Two lens units inside a zoom lens are each moved by three cam pins. That makes six a lens and 180,000 a year.

Take distances radially from the optical axis. The pin seats on its unit at 23 mm and is held by an M1.4 screw from outside, 7 mm long, with a head 2.5 mm across and 0.5 mm high. It passes through a straight slot 3.14 mm wide in a fixed aluminium barrel, from 23.9 mm to an outside that tapers from 25.05 mm at the rear to 25.55 mm at the front. It then works in a moulded cam slot, from a bore that tapers alike, 25.1 to 25.6 mm, out to 27.15 mm, whose flanks slope at 38 degrees; the slot's half-width at 25.15 mm is 1.59 mm for one unit and 1.67 mm for the other. Another barrel slides over everything at 27.2 mm.

Springs load each unit with up to 1.7 N plus its weight, shared by three pins. Slots are greased. Any play shows as image shift, and moulded slots vary slightly.

A round pin can be turned to any position when it is screwed down, so it needs no alignment. The shank is 3.1 mm across and leaves 0.02 mm a side in the straight slot. Above 25.6 mm it widens to a 38 degree cone that runs between the cam's flanks with about 0.04 mm a side, or 0.12 mm in the wider slots, where the springs hold it to one flank. Since the slots vary, the pins are moulded in graded sizes and picked to fit.

Acetal suits greased sliding on aluminium and plastic. With well under 1 N from the springs on each pin, the 0.8 mm wall round the 1.5 mm screw hole is enough.

The screw head sinks into a recess 2.7 mm across and 0.5 mm deep. Pin and head both end at 26.6 mm, 0.6 mm below the barrel that slides over them. The mould parts at the top of the cone, so no seam crosses a running face. The seam does lie on the cone's rim, and the cam's flank goes on 0.55 mm past it, so the rim must be free of flash.

The part in CadQuery (millimetres):

```python
"""Follower. Origin on the optical axis; +z points outward along the pin, so z is the distance from that axis."""

from math import radians, tan
import cadquery as cq

CLEAR = 1.5
SHANK_D = 3.1
SEAT_R = 23
CONE_R = 25.15
SHANK_TOP = 25.6
FOLLOWER_FLOOR = 26.1
FOLLOWER_TOP = 26.6
FLANK = tan(radians(38))  # cam flanks slope so that four mould slides can draw


def section(*points):
    """Half a section through the axis, to revolve."""
    return cq.Workplane("XZ").polyline(points).close()


def cone_r(r):
    """A follower's radius at r from the optical axis."""
    return SHANK_D / 2 + (r - CONE_R) * FLANK


follower = section(
    (CLEAR / 2, SEAT_R), (SHANK_D / 2, SEAT_R), (SHANK_D / 2, SHANK_TOP), (cone_r(SHANK_TOP), SHANK_TOP),
    (cone_r(FOLLOWER_TOP), FOLLOWER_TOP), (1.35, FOLLOWER_TOP), (1.35, FOLLOWER_FLOOR), (CLEAR / 2, FOLLOWER_FLOOR),
).revolve(360, (0, 0, 0), (0, 1, 0))

result = follower
```
